This cheek closes the right leg of a toy robot over its gears and supports the outer ends of two wheel axles, each loaded by up to 18 N at the tyre. With x outward from the robot's middle, y back and z up from the floor, it meets the inner half at x 29.5, where that half's 0.7 mm lip enters it above z 9, and that half's seats for 2.3 x 8 tapping screws at x 25.6, y, z -33, 11.4 and 31.3, 14; the 2 mm axles at y -16.2 and 20.2, z 9 leave that half's bosses at x 23 and end at x 40.2, with wheels out to x 31.3 and 18 mm tyres from x 26.5 to 31; a gear of 9.4 mm radius turns at y 2, z 12.5 from x 34.8 to 36.6; a gear plate reaches x 39.3; and a separate knee cover has two lugs, x 31 to 32.6, at y, z -32.4, 27 and 21.3, 25.6. The hand hangs from x 46.6 outward, no finger may reach the gears, the robot may pitch as it starts and stops on a smooth floor, and 100,000 are needed a year.

Between the gear plate at 39.3 and the hand at 46.6 there is room for a full cheek that ends at x 44.7. It is moulded in ABS along the axles, with a 1.5 mm wall.

The axle ends enter bores in bosses that start at x 31.7, 0.4 mm beyond the wheels. The bores narrow from 2.2 mm at the mouth to 2.03 mm at the axle's end, so the axle bears at its end. Held at both ends, an axle puts about 18 x 5.75 / 17.2 = 6 N on this piece, where a cantilevered one would tilt its wheel.

The large gear reaches down to the sole's outside, 3.1 mm above the floor. A round blister of 11.3 mm radius covers it, with about 0.6 mm inside and 1.2 mm below. The tyres get windows of their own.

Two pegs, 2 mm thick, pass through the knee cover's lugs as the halves close, so the cover needs no screw. Half a fin at toe and heel stands 1 mm off the floor and catches the robot when it pitches. The screw bosses are tied to the wall.

The part in CadQuery (millimetres):

```python
"""Right pod outer. It is drawn as the left one, with x outward, and mirrored at the end: in the result, outward is -x."""

import math
import cadquery as cq

FRONT, REAR = -1, 1
WALL = 1.6
WEB, FILL = 1, 3.2  # a web ties a boss to the wall; one that stands within 1 of the wall is joined to it
SHELL_SLOPE = math.tan(math.radians(1.2))  # draft of the shells
RIB_SLOPE = math.tan(math.radians(0.7))  # draft of ribs and bosses
PIN_SLOPE = math.tan(math.radians(0.55))  # draft of core pins
LEAD_IN = 0.3
GAP = 0.1  # between pieces that lie in one another
LIP_H, REBATE_IN = 0.7, 0.8  # stepped lip at the seams
PILOT = 1.85
BOSS_D = 4.6
SEAT = 1.4
HEIGHT = 160
PEG_D = 2.2
SEAM, POD_OUT, POD_MID, POD_WALL = 29.5, 44.7, (-2, 15), 1.5
POD = ((-2, 3.1, 3.2), (12, 3.1, 3.5), (25, 3.3, 3.7), (32.5, 5.5, 3.6), (35.5, 12, 3.4), (35.2, 21, 3.3), (31, 27.3, 3.2), (25, 30.7, 3.3), (17, 37.3, 3), (8, 44, 2.6),
       (-2, 48, 2.35), (-13, 49.6, 2.3), (-23, 48, 2.3), (-30, 43, 2.5), (-35.5, 35, 2.75), (-38.7, 25, 2.95), (-39.6, 14, 3.1), (-37.4, 6, 3.3), (-29, 3.4, 3.5), (-16, 3.1, 3.4))
KNEE_LINE = ((-42, 33), (-35, 32.3), (-28, 29.3), (-21.5, 24), (-14, 19.6), (-2.5, 17.6), (9, 20), (18, 26), (23.5, 29.6), (28, 34))
KNEE_LUGS = ((-32.4, 27), (21.3, 25.6))
KNEE_LUG_X = 31
FINS, FIN_D, FIN_T = ((-37.5, 5), (34.5, 5)), 8, 2.7
POD_SCREWS, POD_SCREW_X = ((-33, 11.4), (31.3, 14)), 24.2
MODULE = 0.5
SMALL_TEETH = 12
IDLER_TEETH = 21
WHEEL_TEETH = 20
PIN_D = 2
PIN_X = 20.2
HUB_D = 4.2
TYRE_D = 18
TYRE_X = 26.5
TYRE_W = 4.5
CENTRE_AT = (2, 12.5)
WHEEL_X = 31.3
BLISTER_R, BLISTER_X, BLISTER_WALL = 11.3, 38.6, 1.3


def centres(a, b):
    return MODULE * (a + b) / 2


def bearing(a, b):
    return math.degrees(math.atan2(b[1] - a[1], b[0] - a[0]))


def toward(a, angle, far):
    return a[0] + far * math.cos(math.radians(angle)), a[1] + far * math.sin(math.radians(angle))


TRAIN = centres(SMALL_TEETH, IDLER_TEETH) + centres(IDLER_TEETH, WHEEL_TEETH)
TRAIN_FALL = math.degrees(math.asin((CENTRE_AT[1] - TYRE_D / 2) / TRAIN))
TRAIN_WAY = {FRONT: 180 + TRAIN_FALL, REAR: -TRAIN_FALL}
WHEEL_AT = {end: toward(CENTRE_AT, way, TRAIN) for end, way in TRAIN_WAY.items()}
AXLE_L = 20


def post(at, d, small, large, slope=RIB_SLOPE):
    """A boss or core pin: d across at the station small, and widening by its draft toward large."""
    length = abs(large - small)
    cone = cq.Solid.makeCone(d / 2, d / 2 + slope * length, length, cq.Vector(small, *at), cq.Vector(large - small, 0, 0))
    return cq.Workplane(obj=cone)


def pilot(at, d, mouth, floor):
    """A cored hole with draft, d across where a screw grips it, just inside its mouth."""
    way = math.copysign(1, mouth - floor)
    return post(at, d - 2 * PIN_SLOPE * (abs(mouth - floor) - 2), floor, mouth + way, PIN_SLOPE)


def rib(across, high, small, large):
    """A rib or window of a square section, widening by its draft from the station small toward large."""
    (a0, a1), (b0, b1), grow = across, high, RIB_SLOPE * abs(large - small)
    near, far = [
        [cq.Vector(s, a, b) for a, b in ((a0 - g, b0 - g), (a1 + g, b0 - g), (a1 + g, b1 + g), (a0 - g, b1 + g))]
        for s, g in ((small, 0), (large, grow))
    ]
    outlines = [near, far] + [[near[i - 1], near[i], far[i], far[i - 1]] for i in range(4)]
    faces = [cq.Face.makeFromWires(cq.Wire.makePolygon(points, close=True)) for points in outlines]
    return cq.Workplane(obj=cq.Solid.makeSolid(cq.Shell.makeShell(faces)))


def block(x, y, z):
    (x0, x1), (y0, y1), (z0, z1) = x, y, z
    return cq.Workplane("XY", origin=(x0, y0, z0)).box(x1 - x0, y1 - y0, z1 - z0, centered=False)


def full_round(angle, fullness):
    """A point on a unit circle of fullness 2, or on a squarer outline of a higher one."""
    c, s = math.cos(angle), math.sin(angle)
    k = (abs(c) ** fullness + abs(s) ** fullness) ** (-1 / fullness)
    return c * k, s * k


def sunk(sections, depth, centre):
    """The sections of a loft, moved inward square to its surface."""
    out = []
    for i, section in enumerate(sections):
        before, after = sections[max(i - 1, 0)], sections[min(i + 1, len(sections) - 1)]
        out.append([])
        for j, p in enumerate(section):
            along = section[(j + 1) % len(section)] - section[j - 1]
            normal = along.cross(cq.Vector(1, 0, 0) if i == 0 else after[j] - before[j]).normalized()
            out[-1].append(p + normal * (math.copysign(1, normal.dot(centre - p)) * depth))
    return out


def pod(inset=0.0, past=0.0):
    """The outer half is a full cheek."""
    middle, sections = cq.Vector(0, *POD_MID), []
    outline = [(cq.Vector(0, y, z) - middle, fullness) for y, z, fullness in POD]
    for k in range(21):
        rounds = [(ray, *full_round(math.radians(4.3 * k), fullness), full_round(math.radians(86), fullness)[1]) for ray, fullness in outline]
        sections.append([middle + ray * (s - SHELL_SLOPE * h * s) + cq.Vector(SEAM + (POD_OUT - SEAM) * h / top, 0, 0) for ray, s, h, top in rounds])
    moved = sunk(sections, inset, middle + cq.Vector(SEAM, 0, 0))
    moved[0] = [cq.Vector(SEAM - past, p.y, p.z) for p in moved[0]]
    moved[-1] = [cq.Vector(POD_OUT - inset, p.y, p.z) for p in moved[-1]]
    marks = [0]
    for a, b in zip(POD, POD[1:] + POD[:1]):
        marks.append(marks[-1] + math.dist(a[:2], b[:2]))
    wires = [cq.Wire.assembleEdges([cq.Edge.makeSpline(section, periodic=True, parameters=marks)]) for section in moved]
    return cq.Workplane(obj=cq.Solid.makeLoft(wires))


def seam_face(body, length, start):
    """The flat face of a half body on its seam, drawn outward."""
    seam = body.faces("<X").val().moved(cq.Location(cq.Vector(start, 0, 0)))
    return cq.Workplane(obj=cq.Solid.extrudeLinear(seam, cq.Vector(length, 0, 0)))


def seam_rebate(bottom):
    """The rebate that takes the lip of the other half."""
    ring = seam_face(pod(REBATE_IN), LIP_H + 1 + GAP, -1).cut(seam_face(pod(POD_WALL + 0.2), LIP_H + 4, -2))
    return ring.intersect(block((-50, 50), (-50, 50), (bottom - GAP, HEIGHT + GAP)))


def outward(at, wide, small, large):
    """A rib from a boss's axis out to the wall, away from the shell's middle."""
    return rib((0, 6), (-wide / 2, wide / 2), small, large).rotate((0, 0, 0), (1, 0, 0), bearing(POD_MID, at)).translate((0, *at))


def wheel_wells():
    """A window in the sole for each tyre."""
    start, end = SEAM - 2, TYRE_X + TYRE_W + 0.7
    return [rib((y - TYRE_D / 2 + 0.2, y + TYRE_D / 2 - 0.2), (-10, 6.5), end, start) for y, _ in WHEEL_AT.values()]


def blister(inset=0.0, past=0.0):
    """The guard under the centre gear."""
    guard = post(CENTRE_AT, 2 * (BLISTER_R - inset), BLISTER_X - inset, SEAM - past)
    if not inset:
        guard = guard.faces(">X").edges().fillet(1)
    return guard.cut(block((10, 50), (-40, 40), (CENTRE_AT[1] - 4, 40)))


def above_knee():
    outline = (
        cq.Workplane("YZ", origin=(SEAM - 2, 0, 0))
        .spline(KNEE_LINE)
        .lineTo(KNEE_LINE[-1][0], 70)
        .lineTo(KNEE_LINE[0][0], 70)
        .close()
    )
    return cq.Workplane(obj=cq.Solid.extrudeLinear(outline.val(), [], cq.Vector(32, 0, 32 * RIB_SLOPE)))


def pod_half(fittings):
    fins = (
        cq.Workplane("YZ", origin=(SEAM, 0, 0))
        .pushPoints(FINS)
        .circle(FIN_D / 2)
        .extrude(FIN_T / 2)
        .faces(">X")
        .edges()
        .fillet(0.8)
    )
    room = pod(POD_WALL, 2).union(blister(BLISTER_WALL, 1.5))
    shell = pod().union(blister()).union(fins)
    shell = shell.cut(seam_rebate(FINS[0][1] + FIN_D / 2))
    shell = shell.cut(room.cut(fittings))
    shell = shell.union(fittings.intersect(block((SEAM - 10, SEAM + 0.5), (-36, 33.8), (0, 40))))
    for notch in (above_knee(), *wheel_wells()):
        shell = shell.cut(notch)
    return shell


def make_left_pod_outer():
    root, lug = POD_OUT + 1, KNEE_LUG_X + WALL + 0.2
    fittings = cq.Workplane("XY")
    for at, web in zip(POD_SCREWS, (WEB, FILL)):
        boss = post(at, BOSS_D, POD_SCREW_X + SEAT, root).union(outward(at, web, SEAM + 1.3, root))
        fittings = fittings.add(boss.vals())
    for at in WHEEL_AT.values():
        fittings = fittings.add(post(at, HUB_D, WHEEL_X + 0.4, root).vals())
    for at in KNEE_LUGS:
        fittings = fittings.add(post(at, PEG_D + 0.6, lug, root).vals())
    fittings = fittings.combine()

    pegs = (
        cq.Workplane("YZ", origin=(SEAM + 0.5, 0, 0))
        .pushPoints(KNEE_LUGS)
        .circle((PEG_D - 0.2) / 2)
        .extrude(lug + 1 - SEAM - 0.5)
        .faces("<X")
        .edges()
        .chamfer(LEAD_IN)
    )
    shell = pod_half(fittings).union(pegs)
    for at in POD_SCREWS:
        shell = shell.cut(pilot(at, PILOT, POD_SCREW_X + SEAT, POD_SCREW_X + 13.5))
    for at in WHEEL_AT.values():
        shell = shell.cut(pilot(at, PIN_D + 0.16, WHEEL_X + 0.4, PIN_X + AXLE_L + 0.3))
    return shell


result = make_left_pod_outer().mirror("YZ")
```
